This nut closes an ER32 collet from inside a spindle's nose, pressing through a loose ring that must be free to turn in it. Datum: the nut's rear face.

1. Nose: inside thread M40 × 1.5. With a collet clamped at its full size the nut's rear face lies 9.8 mm inside the nose; with the collet closed by 1 mm, 14.2 mm.
2. Ring: 35.2 mm outside, from 0.1 to 7.5 mm. Its front face, 28 to 34.2 mm across, pushes on the nut.
3. A split wire, 0.8 mm thick, keeps the ring in. It lies at 4 mm, and can close into a groove in the ring, 33.5 mm at its floor.
4. Wrench: five prongs, 6.5 mm wide and 2 mm high, 60° apart, between 25 and 37.5 mm diameter.
5. Cutters up to 20 mm pass through.
6. Torque 135 N m, which gives about 23 kN of push; coolant and chips.
7. Length: 23 mm at most. Quantity: 600 a year.

At 135 N m the five prongs press on about 9.5 mm² each: 135,000 / 16.4 / 47.5 = 170 MPa. Edges that see this at every cutter change need hardened steel, so the nut is 42CrMo4, turned, notched, hardened, and ground where the ring slides.

It is 13.5 mm long. With a collet at its full size about 8 mm of thread still engages. A counterbore of 35.3 mm, 7.5 mm deep, gives the ring 0.1 mm of play. Its floor takes the push at 23,000 / 303 = 76 MPa.

The wire's groove is 36.3 mm across, so the wire sits more than half in the nut and a pull cannot squeeze it out. The groove leaves only 0.9 mm under the thread's root. That section carries the share of the thread behind it, about a third of the push: 23,000 / 3 / 109 = 70 MPa. A chamfer at the mouth closes the wire on its way in. Six notches, 7 mm wide, run out through both sides and so flush clear of chips.

CAD program (build123d, mm):

```python
"""Collet nut."""

from build123d import *

EDGE = 0.5
NUT_THREAD = 40
NUT_L = 13.5
NUT_BORE = 28
NOTCHES, NOTCH_W, NOTCH_DEPTH = 6, 7, 2
RING_D = 35.2
RING_PLAY = 0.1
RING_FRONT = 7.5
WIRE_AT = 4
NUT_GROOVE = (36.3, 1.1)
UP = (Align.CENTER, Align.CENTER, Align.MIN)
DOWN = (Align.CENTER, Align.CENTER, Align.MAX)

with BuildPart() as nut:
    Cylinder(NUT_THREAD / 2, NUT_L, align=UP)
    chamfer(nut.edges().filter_by(GeomType.CIRCLE), 2 * EDGE)
    Hole(NUT_BORE / 2)
    Cylinder((RING_D + RING_PLAY) / 2, RING_FRONT, align=UP, mode=Mode.SUBTRACT)
    chamfer(nut.edges().group_by(Axis.Z)[0].sort_by(SortBy.RADIUS)[0], EDGE)  # closes the snap ring on its way in
    with Locations((0, 0, WIRE_AT)):
        Cylinder(NUT_GROOVE[0] / 2, NUT_GROOVE[1], mode=Mode.SUBTRACT)
    with Locations((0, 0, NUT_L)), PolarLocations(NUT_BORE / 2, NOTCHES):
        Box(NUT_THREAD / 2, NOTCH_W, NOTCH_DEPTH, align=DOWN, mode=Mode.SUBTRACT)

result = nut.part
```
